A trigger pulse has to reach the small contact in the middle of a power chip. Origin: centre of that contact, on the chip's top face; x runs toward the supply pad.

1. The chip contact is 2.2 mm across.
2. Metal 2 mm high surrounds it, with a 4 mm round opening. It differs by only a few volts, but must not be touched.
3. The supply pad begins at x = 7.4 mm, with its face 0.9 mm below the chip's top.
4. The chip's edge, at x = 6.3 mm, and a power strip overhead, underside at z = 4.3 mm, differ by up to 1,800 V. Keep 1 mm away, in soft gel.
5. Pulses of 1 A at most.
6. Frequent heating and cooling; the joints must not be pulled.

Make 400,000 a year.

A loop of 0.3 mm soft aluminium wire, bonded cold by ultrasound, needs no solder near the chip. A 1 A pulse gives 1 / 0.07 = 14 A/mm².

The shape threads a narrow way. From a foot on the contact, 1.2 mm long to the corner of its bend and 0.78 mm of it straight, the wire climbs at 70°, which keeps it about 0.5 mm from the rim of the 4 mm opening. It levels off 2.8 mm above the foot. There it passes 0.77 mm over the surrounding metal and 1.25 mm under the power strip.

It stays high past the chip's edge and comes down at 70° only from about x = 7.5 mm. The second foot lies from 8.8 to 10 mm, on the pad, and is straight from 9.2 mm.

Bends have a 0.6 mm radius, twice the wire's diameter. The slack in the loop takes up movement between chip and pad. The wire is fed from a spool and shaped as it is bonded.

The model, in FreeCAD:

```python
"""Gate wire. z = 0 is the middle line of its first foot, 0.12 mm above the chip's top face:
bonding squeezes the feet, which are drawn round here, by 0.03 mm."""

import FreeCAD as App
import Part
from FreeCAD import Vector
from math import cos, radians, tan

BASE_T = 3
CERAMIC_T = 0.38
FOIL_T = 0.3
CHIP_T = 0.4
SPACER_T = 0.5
BOND_D = 0.3
BOND_SPAN = 10
BOND_FOOT = 1.2
BOND_RISE = 2.8
BOND_ANGLE = 70
BOND_R = 0.6
CERAMIC_Z = BASE_T + FOIL_T  # the solder between the layers has no thickness
LAND_Z = CERAMIC_Z + CERAMIC_T
SPACER_Z = LAND_Z + FOIL_T
CHIP_Z = SPACER_Z + SPACER_T
PLATE_Z = CHIP_Z + CHIP_T
BOND_DROP = PLATE_Z - SPACER_Z
BOND_RUN = 1 / tan(radians(BOND_ANGLE))
BOND_LINE = [(-BOND_FOOT / 2, 0), (BOND_FOOT / 2, 0), (BOND_FOOT / 2 + BOND_RISE * BOND_RUN, BOND_RISE),
             (BOND_SPAN - BOND_FOOT - (BOND_RISE + BOND_DROP) * BOND_RUN, BOND_RISE),
             (BOND_SPAN - BOND_FOOT, -BOND_DROP), (BOND_SPAN, -BOND_DROP)]

points = [Vector(x, 0, z) for x, z in BOND_LINE]
half_turn = radians(BOND_ANGLE) / 2  # every bend turns by BOND_ANGLE
setback = BOND_R * tan(half_turn)
edges = []
start = points[0]
for before, corner, after in zip(points, points[1:], points[2:]):
    d_in = (corner - before).normalize()
    d_out = (after - corner).normalize()
    inward = (d_out - d_in).normalize()
    arc_start = corner - d_in * setback
    arc_mid = corner + inward * (BOND_R / cos(half_turn) - BOND_R)
    arc_end = corner + d_out * setback
    edges.append(Part.LineSegment(start, arc_start).toShape())
    edges.append(Part.Arc(arc_start, arc_mid, arc_end).toShape())
    start = arc_end
edges.append(Part.LineSegment(start, points[-1]).toShape())
loop = Part.Wire(edges)

profile = Part.Wire([Part.Circle(points[0], Vector(1, 0, 0), BOND_D / 2).toShape()])
wire = loop.makePipeShell([profile], True, False)

result = wire
Part.show(result)
```
